Two metal plates carry the load in a robot's thigh. This part spaces them, houses two motors and carries the covers. Datum: knee axis, midway between the plates; x sideways, y fore and aft, z up, in mm.

- Plates at x ±30, with M4 screws at y ±22, z 94 and 136. A metal block begins at z 168.5.
- Knee motor: Ø56, along x through the datum, with plugs and a Ø5.5 lead behind it that needs a tie.
- Upright motor: Ø53, from above down to z 119.5, plugs below.
- Cover screws, M3, at z 74, 115 and 156: on the middle line at y ±37, ±42 and ±45, and at x ±26, y ±32.
- The plates' stop lobes reach 55 from the axis and land on soft buffers, x 27 to 37 on each side.
- A slack lead arrives behind at z 93 and must be tied.
- 20 a year, used indoors.

The plates take the bending, so this part can be nylon. Powder printing makes its crossing bores, posts and tie points in one piece, without tooling.

It is a drum of 44.5 mm radius round the knee motor, with a 60 × 64 mm column above. A Ø54 bore in the column clears the upright motor and leaves 3 mm of wall at the sides and 5 mm in front. Inside the drum a Ø82 room gives the knee's lead space to roll as the joint bends.

The 3 mm side walls repeat the plates' stop lobes. A buffer then lands on 8 mm of width, 3 of nylon and 5 of metal, instead of 5.

Posts of Ø11 reach out to the covers' middle screws, and small ears take the side screws, all with inserts. Windows in the sides, front and rear give access to plugs and leads. Cable-tie mounts are printed behind the column and inside the drum, so each loop is held on this side of its joint.

The model, in FreeCAD:

```python
"""Thigh frame. Spaces the thigh plates, houses the yaw and knee actuators, and carries the shells.

The origin is the hip centre, 251 mm straight above the knee axis; y runs backward.
"""

import math
import FreeCAD as App
import Part
from FreeCAD import Vector

THIGH = 251
KNEE_RANGE = 86
INSERT_LENGTH = {2.5: 4, 3: 5, 4: 8, 5: 10}
PRINT_GAP = 0.3  # play round a printed piece
TIE = (2.5, 1)  # a cable tie's width and thickness; its mount's width, length and bridge
TIE_MOUNT = (5.5, 8, 3)
YAW_D = 53
KNEE_D = 56
FEED_D = 5.5  # two fine-stranded cores of 1.5 mm2 in FEP and a CAN pair, in one jacket
BLOCK_W = 60
BLOCK_TOP = -54.5
BLOCK_T = 28
DRUM_R = 45
DRUM_BLEND = 15
FRAME_SCREWS_Z, FRAME_SCREW_Y, FRAME_Y = (-115, -157), 22, 32
SIDE_WINDOW = (26, 118, 12, [(0, -154)])  # the thigh frame's windows: width, height, corner radius, places
FACE_WINDOWS = (36, 24, 8, [(0, -115.5), (0, -156.5)])
KNEE_WINDOWS = [(w, h, 4, [(s * (27 - w / 2), z - THIGH) for s in (1, -1)]) for w, h, z in ((20.5, 50, -11), (9.5, 80, 4))]
KNEE_TIE_X, KNEE_TIE_UP = 11, 40  # the knee's lead is tied inside the drum, so many degrees above level
DRUM_WALL = 3
SHELL_POST_D = 11
SHELL_EAR_D = 9
SHELL_SCREWS_Z, SHELL_SCREW_Y = (-95, -136, -177), 32
SHELL_EAR_X = 26
THIGH_ROWS = [
    (-222, 38.5, 39, 39, 3.1), (-188, 41, 43, 43, 3.1), (-155, 44.3, 46.5, 46.5, 2.9), (-122, 47.8, 50, 50.5, 2.7),
    (-89, 51, 53, 55, 2.5), (-40, 54.6, 55.5, 61.5, 2.25), (0, 55.4, 56, 65.5, 2.2), (20, 55, 56, 66.5, 2.2),
    (49, 51, 54, 65, 2.2), (71, 44, 51.5, 59, 2.2), (90, 35, 48.5, 51, 2.2)
]
THIGH_CABLE_WAY = (12, -158)  # x and z, behind
BUFFER = (10, 20)
BUFFER_AT = {-1: -19, 1: 24}  # the front and the rear buffer, in degrees behind plumb
KNEE_OVERRUN = 1  # a lobe touches so many degrees past the range
LOBE = [(0, 40), (0, 54, 1), (8, 52, 3), (20, 33), (10, 30)]  # from its face, and from the knee's axis

AXES = {"x": Vector(1, 0, 0), "y": Vector(0, 1, 0), "z": Vector(0, 0, 1)}
TURNS = {"x": App.Rotation(Vector(1, 1, 1), 120), "y": App.Rotation(Vector(1, 0, 0), 90), "z": App.Rotation()}


def corners(x, y):
    return [(a * x, b * y) for a in (1, -1) for b in (1, -1)]


def insert_seats(points, inward, thread, beyond=3):
    return [Part.makeCylinder((thread + 1) / 2, INSERT_LENGTH[thread] + beyond, p, inward) for p in points]


def slab(faces, way, start, end):
    """Extrudes outlines along the axis way ("x", "y" or "z") from start to end; they are drawn in the two other axes."""
    place = App.Placement(AXES[way] * start, TURNS[way]).toMatrix()
    return [face.transformed(place).extrude(AXES[way] * (end - start)) for face in faces]


def block(x, y, z):
    """A box between two values of each axis."""
    return Part.makeBox(x[1] - x[0], y[1] - y[0], z[1] - z[0], Vector(x[0], y[0], z[0]))


def outline(points):
    """A polygon; a third number rounds that corner."""
    bends = []
    for k, (x, y, *radius) in enumerate(points):
        corner = Vector(x, y, 0)
        if not radius:
            bends.append((corner, corner, corner))
            continue
        before, after = points[k - 1], points[(k + 1) % len(points)]
        a = (Vector(before[0], before[1], 0) - corner).normalize()
        b = (Vector(after[0], after[1], 0) - corner).normalize()
        r, angle = radius[0], a.getAngle(b) / 2
        start, end = corner + a * (r / math.tan(angle)), corner + b * (r / math.tan(angle))
        middle = corner + (a + b).normalize() * (r / math.sin(angle) - r)
        bends.append((start, middle, end))
    edges = []
    for k, (start, middle, end) in enumerate(bends):
        edges.append(Part.LineSegment(bends[k - 1][2], start).toShape())
        if len(points[k]) > 2:
            edges.append(Part.Arc(start, middle, end).toShape())
    return Part.Face(Part.Wire(edges))


def pads(width, height, radius, points):
    w, h = width / 2, height / 2
    return [
        outline([(x - w, y - h, radius), (x + w, y - h, radius), (x + w, y + h, radius), (x - w, y + h, radius)])
        for x, y in points
    ]


def keyhole(radius, width, reach, blend):
    """A disc with an arm that runs along y to reach."""
    side = width / 2
    rise = math.sqrt((radius + blend) ** 2 - (side + blend) ** 2)
    centre = Vector(side + blend, rise, 0)
    touch = centre * (radius / (radius + blend))
    toward = Vector(-1, 0, 0) - centre * (1 / (radius + blend))
    middle = centre + toward.normalize() * blend

    def left(p):
        return Vector(-p.x, p.y, 0)

    top_right, foot_right = Vector(side, reach, 0), Vector(side, rise, 0)
    return Part.Face(Part.Wire([
        Part.LineSegment(left(top_right), top_right).toShape(),
        Part.LineSegment(top_right, foot_right).toShape(),
        Part.Arc(foot_right, middle, touch).toShape(),
        Part.Arc(touch, Vector(0, -radius, 0), left(touch)).toShape(),
        Part.Arc(left(touch), left(middle), left(foot_right)).toShape(),
        Part.LineSegment(left(foot_right), left(top_right)).toShape(),
    ]))


def tie_mount(place, deep=7):
    """A block beside a lead that runs along z, with a tunnel for its cable tie."""
    (width, length, bridge), face = TIE_MOUNT, -FEED_D / 2
    mount = block((-width / 2, width / 2), (face - deep, face), (-length / 2, length / 2))
    if deep > bridge:
        mount = mount.cut(
            block((-width, width), (face - bridge - 2 * TIE[1], face - bridge), (-TIE[0] / 2 - 0.5, TIE[0] / 2 + 0.5))
        )
    return mount.transformed(place.toMatrix())


def tie_way(place):
    """Room for a cable tie, where its mount is part of a wall."""
    half, under, wide = TIE_MOUNT[0] / 2, -FEED_D / 2 - TIE_MOUNT[2], TIE[0] / 2 + 0.5
    way = block((-half - 2 * TIE[1], half + 2 * TIE[1]), (under - 2 * TIE[1], 0), (-wide, wide))
    way = way.cut(block((-half, half), (under, 0), (-wide, wide)))
    return way.transformed(place.toMatrix())


def standing(origin, y, z):
    """A place, by its origin and the ways of its own y and z."""
    return App.Placement(origin, App.Rotation(y.cross(z), y, z, "ZXY"))


BLOCK_BOTTOM = BLOCK_TOP - BLOCK_T
DRUM_ROOM = DRUM_R - 1 - DRUM_WALL
KNEE_TIE_R = DRUM_ROOM - FEED_D / 2 - 0.5
FRAME_SCREWS = [(s * FRAME_SCREW_Y, z) for s in (1, -1) for z in FRAME_SCREWS_Z]
EAR_SCREWS = [(s * SHELL_SCREW_Y, z) for s in (1, -1) for z in SHELL_SCREWS_Z]


def by_buffer(way, points, turn=0):
    """An outline beside the front (-1) or rear (1) buffer, by distances from its free end and from the knee's axis."""
    face = outline([(way * (BUFFER[1] / 2 + t), -r, *rest) for t, r, *rest in points])
    return face.rotated(Vector(0, 0, 0), Vector(0, 0, 1), BUFFER_AT[way] + turn)


def knee_lobes():
    lobes = [by_buffer(-1, LOBE, -KNEE_OVERRUN), by_buffer(1, LOBE, KNEE_RANGE + KNEE_OVERRUN)]
    return [lobe.translated(Vector(0, -THIGH, 0)) for lobe in lobes]


def shell_post(z):
    """How far from the thigh's axis a shell's middle screw meets the frame."""
    (z0, _, d0, *_), (z1, _, d1, *_) = next(pair for pair in zip(THIGH_ROWS, THIGH_ROWS[1:]) if pair[1][0] > z)
    return round(d0 + (d1 - d0) * (z - z0) / (z1 - z0) - 7)


def thigh_tie(side):
    """Where the hip's slack loop is tied, behind the frame."""
    origin = Vector(side * THIGH_CABLE_WAY[0], FRAME_Y + TIE_MOUNT[1] / 2, THIGH_CABLE_WAY[1])
    return standing(origin, Vector(0, 0, 1), Vector(0, 1, 0))


def knee_tie(side):
    """Where the knee's lead is tied, inside the drum's wall."""
    turn = App.Placement(Vector(side * KNEE_TIE_X, 0, -THIGH), App.Rotation(Vector(1, 0, 0), KNEE_TIE_UP))
    return turn * standing(Vector(0, KNEE_TIE_R, 0), Vector(0, -1, 0), Vector(0, 0, -1))


half, top = BLOCK_W / 2, BLOCK_BOTTOM - 0.5
profile = keyhole(DRUM_R - 0.5, 2 * FRAME_Y, THIGH + top, DRUM_BLEND).translated(Vector(0, -THIGH, 0))
frame = slab([profile], "x", -half, half)[0]
d = 8 / math.sqrt(2)
bevels = [outline([(x + d, y), (x, y + d), (x - d, y), (x, y - d)]) for x, y in corners(half + 1, FRAME_Y + 1)]
frame = frame.cut(slab(bevels, "z", 58 - THIGH, top))
for s in (1, -1):
    frame = frame.fuse(slab(knee_lobes(), "x", s * (half - DRUM_WALL), s * half)).removeSplitter()

# Posts and ears for the shells
for z in SHELL_SCREWS_Z:
    reach = shell_post(z)
    post = Part.makeCylinder(SHELL_POST_D / 2, 2 * reach, Vector(0, -reach, z), Vector(0, 1, 0))
    frame = frame.fuse(post).removeSplitter()
    for s in (1, -1):
        frame = frame.cut(insert_seats([Vector(0, s * reach, z)], Vector(0, -s, 0), 3))
for s in (1, -1):
    ears = [
        Part.makeCylinder(SHELL_EAR_D / 2, SHELL_EAR_D, Vector(s * (SHELL_EAR_X - SHELL_EAR_D), y, z), Vector(s, 0, 0))
        for y, z in EAR_SCREWS
    ]
    frame = frame.fuse(ears).removeSplitter()
    frame = frame.cut(slab(pads(SHELL_EAR_D + 2, SHELL_EAR_D + 2, 2, EAR_SCREWS), "x", s * SHELL_EAR_X, s * half))
    frame = frame.cut(insert_seats([Vector(s * SHELL_EAR_X, y, z) for y, z in EAR_SCREWS], Vector(-s, 0, 0), 3, 2))

# Room for the actuators, their plugs and the harness
frame = frame.cut(slab(pads(*SIDE_WINDOW), "x", -half, half))
frame = frame.cut(Part.makeCylinder(KNEE_D / 2 + PRINT_GAP, 2 * half, Vector(-half, 0, -THIGH), Vector(1, 0, 0)))
frame = frame.cut(
    Part.makeCylinder(DRUM_ROOM, 2 * (half - DRUM_WALL), Vector(DRUM_WALL - half, 0, -THIGH), Vector(1, 0, 0))
)
yaw_room = Part.makeCylinder((YAW_D + 1) / 2, top - (15 - THIGH), Vector(0, 0, 15 - THIGH))
# Inside the drum the room is slotted, so that it does not graze the drum's side walls
yaw_room = yaw_room.cut(block((-half, half), (-5, 5), (14 - THIGH, 39.5 - THIGH)))
frame = frame.cut(yaw_room)
frame = frame.cut(slab(pads(*FACE_WINDOWS), "y", -FRAME_Y, FRAME_Y))
for windows in KNEE_WINDOWS:
    frame = frame.cut(slab(pads(*windows), "y", FRAME_Y / 2, DRUM_R))
frame = frame.removeSplitter()
for s in (1, -1):
    frame = frame.fuse([tie_mount(thigh_tie(s), 14), tie_mount(knee_tie(s), TIE_MOUNT[2])]).removeSplitter()
    frame = frame.cut(tie_way(knee_tie(s)))
for s in (1, -1):
    frame = frame.cut(insert_seats([Vector(s * half, y, z) for y, z in FRAME_SCREWS], Vector(-s, 0, 0), 4, 0.5))

result = frame.removeSplitter()
Part.show(result)
```
